Floor of a benchtop machine's base, carrying 6 kg of electrics. Datum: middle of its upper face; x right, y rear. Everything at +x repeats at −x.

- Side plates, x 459 to 475: M4 threads at x 467, y ±100 and ±282; M8 foot studs pass at y ±250. Feet are 18 mm high.
- Rear panel, y 300: M4 screws at x 0 and 300, 14 up.
- Front leads enter from 15 up.
- Supply: M4 from below, 50 × 150 about (335, 165).
- M4 from above: drivers, 112 apart in x about (250, −15), (375, −15), (375, −110), (375, −205), (250, −205); controller, 150 × 90 about (105, −190); rail at x 0 and 130, y 100.
- M3: board, 90 × 60 about (105, −60); junction, 48 apart in y about (424, 110).
- One M4 earth point at (30, 215).
- 100 yearly.

The pan must hold many parts from above, conduct to earth and not sag on to the bench. I take 2 mm galvanised steel, laser-cut in one go with all its holes and folded twice. The zinc needs no further coat and leaves bare metal at the earth point.

A flat sheet would be too limp. With its own 9 kg and the electrics, simply supported over 918 mm, it would sag about 18 mm, which is all the feet's height. So front and rear edges are folded up. The front lip rises 12 mm and stays under the leads; the rear one rises 24 mm and takes the rear panel's three screws.

Two millimetres is too thin for good threads. The parts fixed from above get holes for clinch nuts, 5.4 mm for M4 and 4.2 mm for M3, so one person can fit them without reaching underneath. The board's holes take pressed standoffs. Of the electrics, only the supplies have plain holes.

CAD program (FreeCAD, mm):

```python
"""Floor pan."""

import FreeCAD as App
import Part
from FreeCAD import Vector


def grid(us, vs):
    return [(u, v) for u in us for v in vs]


def both(half, middle=0):
    return (middle - half, middle + half)


CLEAR = {2: 2.4, 3: 3.4, 4: 4.5, 5: 5.5, 6: 6.6, 8: 9}
CLINCH = {3: (4.2, 6.3, 1.5), 4: (5.4, 7.9, 2)}  # self-clinching nuts: hole, body, height
BASE_HALF = 475
BASE_REAR = 300
SIDE_T = 16
FLOOR_T = 2
FRONT_LIP = 12
REAR_LIP = 24
INNER_HALF, SIDE_X = BASE_HALF - SIDE_T, BASE_HALF - SIDE_T / 2
PAN_SCREW_YS, FOOT_YS = (-282, -100, 100, 282), both(250)
LIP_SCREWS = grid((-300, 0, 300), [14])
SUPPLY_AT, SUPPLY_SCREWS = (335, 165), grid(both(25), both(75))
DRIVER_ATS, DRIVER_SCREWS = [(250, -15), (375, -15), (375, -110), (375, -205), (250, -205)], grid(both(56), [0])  # Y, X, Z, R, feed
CONTROL_AT, CONTROL_SCREWS = (105, -190), grid(both(75), both(45))
BOARD_AT = (105, -60)
BOARD_SCREWS = grid(both(45), both(30))
DIN_Y = 100
DIN_SCREWS = (-130, 0, 130)
EARTH_AT = (30, 215)
JUNCTION_AT = (424, 110)
JUNCTION_SCREWS = grid([0], both(24))


def moved(points, du, dv=0):
    return [(u + du, v + dv) for u, v in points]


def folded(half):
    """The sheet with its front and rear lips, bent at an inside radius of one thickness."""
    t = FLOOR_T
    inner = BASE_REAR - t
    corners = [
        (-BASE_REAR, FRONT_LIP), (-BASE_REAR, -t), (BASE_REAR, -t), (BASE_REAR, REAR_LIP),
        (inner, REAR_LIP), (inner, 0), (-inner, 0), (-inner, FRONT_LIP),
    ]
    points = [Vector(-half, y, z) for y, z in corners]
    sheet = Part.Face(Part.makePolygon(points + points[:1])).extrude(Vector(2 * half, 0, 0))
    for y, z, radius in ((BASE_REAR, -t, 2 * t), (inner, 0, t)):
        bends = [
            e for e in sheet.Edges
            if abs(e.CenterOfMass.x) < 0.01
            and abs(abs(e.CenterOfMass.y) - y) < 0.01
            and abs(e.CenterOfMass.z - z) < 0.01
        ]
        sheet = sheet.makeFillet(radius, bends)
    return sheet


def floor_holes(points, d):
    return [Part.makeCylinder(d / 2, FLOOR_T + 2, Vector(x, y, -FLOOR_T - 1)) for x, y in points]


def lip_holes(points, d):
    return [Part.makeCylinder(d / 2, FLOOR_T + 2, Vector(x, BASE_REAR - FLOOR_T - 1, z), Vector(0, 1, 0)) for x, z in points]


def pairs(points, x, y):
    """The points of one unit, set about (x, y) and again about (-x, y)."""
    return moved(points, -x, y) + moved(points, x, y)


PAN_NUTS = {3: pairs(JUNCTION_SCREWS, *JUNCTION_AT), 4: [p for at in DRIVER_ATS for p in pairs(DRIVER_SCREWS, *at)] + pairs(CONTROL_SCREWS, *CONTROL_AT) + grid(DIN_SCREWS, [DIN_Y])}

sheet = folded(INNER_HALF - 19)

plate_rear = BASE_REAR - 6
plate = Part.makeBox(2 * BASE_HALF, 2 * plate_rear, FLOOR_T, Vector(-BASE_HALF, -plate_rear, -FLOOR_T))
plate = plate.makeFillet(5, [e for e in plate.Edges if e.BoundBox.ZLength > FLOOR_T / 2])

pan = sheet.fuse(plate).removeSplitter()

holes = floor_holes(grid(both(SIDE_X), PAN_SCREW_YS), CLEAR[4])
holes += floor_holes(grid(both(SIDE_X), FOOT_YS), CLEAR[8])
holes += floor_holes(pairs(SUPPLY_SCREWS, *SUPPLY_AT), CLEAR[4])
holes += floor_holes(pairs(BOARD_SCREWS, *BOARD_AT), CLINCH[3][0])
for m, points in PAN_NUTS.items():
    holes += floor_holes(points, CLINCH[m][0])
holes += floor_holes([EARTH_AT], 4)
holes += lip_holes(LIP_SCREWS, CLINCH[4][0])

result = pan.cut(holes)
Part.show(result)
```
